The head of a service robot turns 45° to either side, and its cables must not be wrung off when somebody twists it by hand. This part ends the movement a few degrees beyond the working range.

Datum: the underside of the fixed neck plate, on the neck's axis.

- A spindle 24.9 mm across turns on the axis.
- A gear on it has its top face 15.5 mm below the datum. From the gear an 8 mm hardened pin stands up to 3.5 mm below the datum, 18 mm from the axis, pointing to the rear when the head looks ahead.
- Four M4 cap screws, heads 4 mm high, come up from below on a 27 mm radius at 45° to the front, and hold the bearing housing above the plate.
- A servo's flat side stands 35 mm ahead of the axis.
- Load: 100 N at 188 mm from the axis.
- 150 a year.

The hand's 18.8 N m becomes 18.8/0.018 = 1,044 N on the pin, so the ring should meet it as close to the gear as it can. At 10 mm thick it ends 5.5 mm above the gear: 4 for the screw heads and 1.5 to spare. The pin then bends on a lever of 5.5 + 6.5/2 = 8.75 mm, which gives 182 MPa.

The shape is flat, so it is laser-cut from steel plate; the screw holes are drilled. A sector opens from the 27 mm bore for the pin to sweep. Its straight ends stop the pin at 50°, so the servo never works against them. Outward the sector ends 22.5 mm from the axis, which leaves 2.2 mm to the screw holes.

The outside is 66 mm across and clears the servo by 2 mm. The housing's four screws clamp the ring too: at about 3.5 kN each and a friction of 0.15 they hold 57 N m. But the pin also pushes the ring sideways with its whole 1,044 N, so the most loaded screw must hold 1,044/4 + 18,800/(4 × 27) = 435 N by friction, of the 525 N that it can: it holds, with a margin of 1.2.

The part in build123d (millimetres):

```python
"""Stop ring. The housing's screws clamp it under the neck plate, so that it meets the pin close above the gear.
The origin is on the neck's axis at the ring's underside, 10 below the datum; z points up and y to the rear."""

import math
from build123d import *

def sin(angle):
    return math.sin(math.radians(angle))


def cos(angle):
    return math.cos(math.radians(angle))


def ring_of(radius, count, start=45):
    return [(radius * cos(start + 360 / count * k), radius * sin(start + 360 / count * k)) for k in range(count)]


NECK_RANGE = 45
BEARING_BORE = 25
HOUSING_SCREWS = ring_of(27, 4)
STOP_PIN = 8
STOP_PIN_R = 18
OVERRUN = 5
STOP_RING_D = 66
STOP_RING_T = 10
SPINDLE_WAY = BEARING_BORE + 2
CLEAR = {2: 2.4, 3: 3.4, 4: 4.5, 5: 5.5, 6: 6.6, 8: 9}


def stop_sector():
    """The room that the stop pin sweeps; its straight ends stop the head."""
    reach = NECK_RANGE + OVERRUN
    with BuildSketch(mode=Mode.PRIVATE) as sector:
        with BuildLine():
            rim = CenterArc((0, 0), STOP_PIN_R + 0.5, 90 - reach, 2 * reach)
            Polyline(rim @ 1, (0, 0), rim @ 0)
        make_face()
        offset(amount=STOP_PIN / 2)
    return sector.sketch


with BuildPart() as ring:
    with BuildSketch():
        Circle(STOP_RING_D / 2)
        Circle(SPINDLE_WAY / 2, mode=Mode.SUBTRACT)
        add(stop_sector(), mode=Mode.SUBTRACT)
        with Locations(HOUSING_SCREWS):
            Circle(CLEAR[4] / 2, mode=Mode.SUBTRACT)
    extrude(amount=STOP_RING_T)

result = ring.part
```
